Please design the fixed axle on which one wheel of a small combat robot turns; sixteen a year. Heights are in mm outward, from a plane 4 inside the nylon rail's outer face.

The rail offers a seat at 3.3, in a recess 13.3 across. In its middle is a slot 6.28 wide and 0.8 longer than that, with its floor at 1.7. The wheel has two ball bearings, 6 × 10 × 3, at 5.5–8.5 and 13.5–16.5, with a loose spacer between their inner rings. The inner rings are 7 across. An M3 screw comes from outside, bears on the outer bearing's inner ring, and ends in a fixed thread in the rail below 1.6.

To set a belt, the axle must shift 0.4 either way along the slot with the screw in place. A hit puts 100 N upward on the tyre, at 16.5.

The screw stays put while the axle moves, so the axle is a sleeve: its 3.8 mm bore leaves 0.4 mm all round an M3 screw. It is turned from 7075 bar, with journal, shoulder and bore in one chucking so that they run true.

The journal is 5.98 mm, a sliding fit in the bearings. At its shoulder the 100 N acts 11 mm out: 1,100 N mm / 17.6 mm³ = 63 MPa, far below the alloy's yield even without the screw's help.

The nylon is the softer partner, so a 12 mm flange spreads the tilting load to about 9 MPa. It still has room to slide in the recess. A pilot below it follows the slot and ends 0.2 mm above its floor, so that the flange seats first.

A shoulder 7 mm across touches only the inner ring. The journal ends at 16.2, 0.3 mm short of the bearing's face, so the screw clamps the rings and not the sleeve.

CAD program (CadQuery, mm):

```python
"""Axle. A flanged sleeve. One screw from outside clamps bearings and flange to the rail."""

import cadquery as cq

WHEEL_BEARING, WHEEL_INNER_D = (6, 10, 3), 7  # MR106
BEARING_Z = (5.5, 13.5)
HUB_END = BEARING_Z[1] + WHEEL_BEARING[2]
AXLE_FLANGE_D, AXLE_FLANGE_Z, AXLE_PILOT_Z, AXLE_BORE = 12, (3.3, 4.8), 1.9, 3.8
JOURNAL_D, JOURNAL_END = 5.98, HUB_END - 0.3


def turned(points):
    """A body of revolution about Z through points (r, z)."""
    return cq.Workplane("XZ").polyline(points).close().revolve(360, (0, 0), (0, 1))


journal, bore, flange, (sole, top) = JOURNAL_D / 2, AXLE_BORE / 2, AXLE_FLANGE_D / 2, AXLE_FLANGE_Z
axle = turned([(bore, AXLE_PILOT_Z), (journal - 0.3, AXLE_PILOT_Z), (journal, AXLE_PILOT_Z + 0.3), (journal, sole), (flange, sole), (flange, top),
               (WHEEL_INNER_D / 2, top), (WHEEL_INNER_D / 2, BEARING_Z[0]), (journal, BEARING_Z[0]), (journal, JOURNAL_END - 0.3), (journal - 0.3, JOURNAL_END), (bore, JOURNAL_END)])

result = axle
```
